A fob watch hangs from a clip on a pocket's edge. This part is the clip's fixed half, glued behind a badge. Heights are from the badge's glue face, positions from the lever's pivot axis, up positive.

- Carry a 1.5 mm pivot rivet at height 4. The lever on it is 10.2 mm wide outside its flanks.
- Give the lever's teeth a landing at height 0.6, from 11.4 to 12 mm below the pivot, and help them hold cloth.
- Stop the lever's tail, 11.5 mm above the pivot, under a 15 N thumb.
- Carry a 1 mm chain rivet at -18, height 1.2, with a link tongue 2.3 mm wide at the rivet and 2.5 mm just below it.
- Locate on two badge pegs, 1.5 mm across and 0.5 high, at +9 and -8.
- Bear 30 N downward from the chain to the pocket's edge without help from the glue.
- Stay within 17 mm of a point 3.3 mm below the pivot, apart from the chain's joint.
- Resist splashes. 100,000 a year.

The chain's pull has to reach the pivot ears, which rest on the pocket's edge, through metal alone. So one strip of 0.6 mm mild steel does everything, stamped and bent in a progressive die and then nickelled against splashes.

The plate is 9.6 mm wide. At its foot it curls into two knuckles with a 1.2 mm bore, and a 2.7 mm slot between them takes the tongue. Beside the slot, 30 N acting 0.9 mm off the sheet's middle gives 30 x 0.9 / 0.414 + 30 / 4.14 = 72 MPa, which mild steel bears.

Two ears, 12 mm over their outsides, leave the lever 0.3 mm a side. Their holes are 1.7 mm for the 1.5 mm rivet. An embossed ridge 0.6 mm high, centred 13.2 mm below the pivot, stands just below the teeth, so the cloth must bend over it. The peg holes are 1.8 mm, and the sheet is thicker than the pegs are high, so nothing stands up into the cloth.

The part in FreeCAD (millimetres):

```python
"""Clip base."""

import FreeCAD as App
import Part
from FreeCAD import Vector
from math import acos, atan2, cos, hypot, pi, sin

PEG_HOLE = 1.8
PEGS = (9, -8)
CLIP_T, CLIP_BEND = 0.6, 0.6
BEND_OUT = CLIP_T + CLIP_BEND
BASE_W, BASE_TOP, BASE_ROUND = 12, 12.5, 1.5
PIVOT_D, PIVOT_H, EAR_R, EAR_PLAY = 1.5, 4, 2.3, 0.2
CHAIN_Y, CHAIN_H, CURL, SLOT_W, SLOT_L = -18, BEND_OUT, 285, 2.7, 1.8  # two curled knuckles, with the top link's tongue between them
RIDGE_Y, RIDGE_L, RIDGE_W, RIDGE_H = -13.2, 5.5, 0.6, 0.6  # the teeth bend the cloth over this ridge
BASE_EARS = (BASE_W, (3.5, 3.5), PIVOT_H, EAR_R, PIVOT_D + EAR_PLAY)
PLATE_W = BASE_W - 2 * BEND_OUT

X, Y, Z = Vector(1, 0, 0), Vector(0, 1, 0), Vector(0, 0, 1)


def edges_along(shape, direction):
    return [e for e in shape.Edges if abs(e.tangentAt(e.FirstParameter).dot(direction)) > 0.99]


def rounded_box(size, centre, direction, r):
    """A box about its centre, with the four edges along one direction rounded."""
    box = Part.makeBox(size.x, size.y, size.z, centre - size * 0.5)
    return box.makeFillet(r, edges_along(box, direction))


def cross_hole(y, d, z=0):
    """A hole across the whole piece, along x."""
    return Part.makeCylinder(d / 2, 40, Vector(-20, y, z), X)


def ear_outline(foot, height, r, x):
    """An ear in side view: it rises from the end of its bend to a round about its hole."""
    up, (below, above) = height - BEND_OUT, foot
    low, high = [atan2(-up, reach) + acos(r / hypot(reach, up)) for reach in foot]
    start, end = high, pi - low
    head = [Vector(x, r * cos(a), height + r * sin(a)) for a in (start, (start + end) / 2, end)]
    sides = Part.makePolygon([
        head[2],
        Vector(x, -below, BEND_OUT),
        Vector(x, -below, 0),
        Vector(x, above, 0),
        Vector(x, above, BEND_OUT),
        head[0],
    ])
    return Part.Face(Part.Wire([Part.Arc(*head).toShape()] + sides.Edges))


def ears(width, foot, height, r, hole):
    """Two ears bent up from the sheet, with a hole through both."""
    length = 2 * sum(foot)
    centre = Vector(0, 0, 10)
    outer = rounded_box(Vector(width, length, 20), centre, Y, BEND_OUT)
    inner = rounded_box(
        Vector(width - 2 * CLIP_T, length + 2, 20 - 2 * CLIP_T), centre, Y, CLIP_BEND
    )
    side = ear_outline(foot, height, r, -width).extrude(X * (2 * width))
    return outer.cut(inner).common(side).cut(cross_hole(0, hole, height))


def ridge(z):
    """A ridge with 45 degree flanks that rises from z, on a foot one sheet deep."""
    height = CLIP_T + RIDGE_H
    block = rounded_box(
        Vector(RIDGE_L + 2 * RIDGE_H, RIDGE_W + 2 * RIDGE_H, height),
        Vector(0, RIDGE_Y, z - CLIP_T + height / 2),
        Z,
        RIDGE_H + 0.25,
    )
    top = max(block.Faces, key=lambda f: f.CenterOfMass.z)
    return block.makeChamfer(RIDGE_H, top.Edges)


slot = rounded_box(
    Vector(SLOT_W, 10, CLIP_T), Vector(0, CHAIN_Y + SLOT_L - 5, CLIP_T / 2), Z, 0.5
)
plate = Part.makeBox(PLATE_W, BASE_TOP - CHAIN_Y, CLIP_T, Vector(-PLATE_W / 2, CHAIN_Y, 0))
top_corners = [e for e in edges_along(plate, Z) if e.CenterOfMass.y > 0]
plate = plate.makeFillet(BASE_ROUND, top_corners).cut(slot)

knuckles = []
for x0, x1 in ((-PLATE_W / 2, -SLOT_W / 2), (SLOT_W / 2, PLATE_W / 2)):
    section = Part.Face(Part.makePolygon([
        Vector(x0, CHAIN_Y, 0),
        Vector(x1, CHAIN_Y, 0),
        Vector(x1, CHAIN_Y, CLIP_T),
        Vector(x0, CHAIN_Y, CLIP_T),
        Vector(x0, CHAIN_Y, 0),
    ]))
    knuckles.append(section.revolve(Vector(0, CHAIN_Y, CHAIN_H), Vector(-1, 0, 0), CURL))

peg_holes = [Part.makeCylinder(PEG_HOLE / 2, CLIP_T, Vector(0, y, 0)) for y in PEGS]

result = plate.multiFuse(knuckles + [
    ears(*BASE_EARS),
    ridge(CLIP_T),  # embossed ridge
])
result = result.removeSplitter().cut(ridge(0))
for peg_hole in peg_holes:
    result = result.cut(peg_hole)
result = result.removeSplitter()
Part.show(result)
```
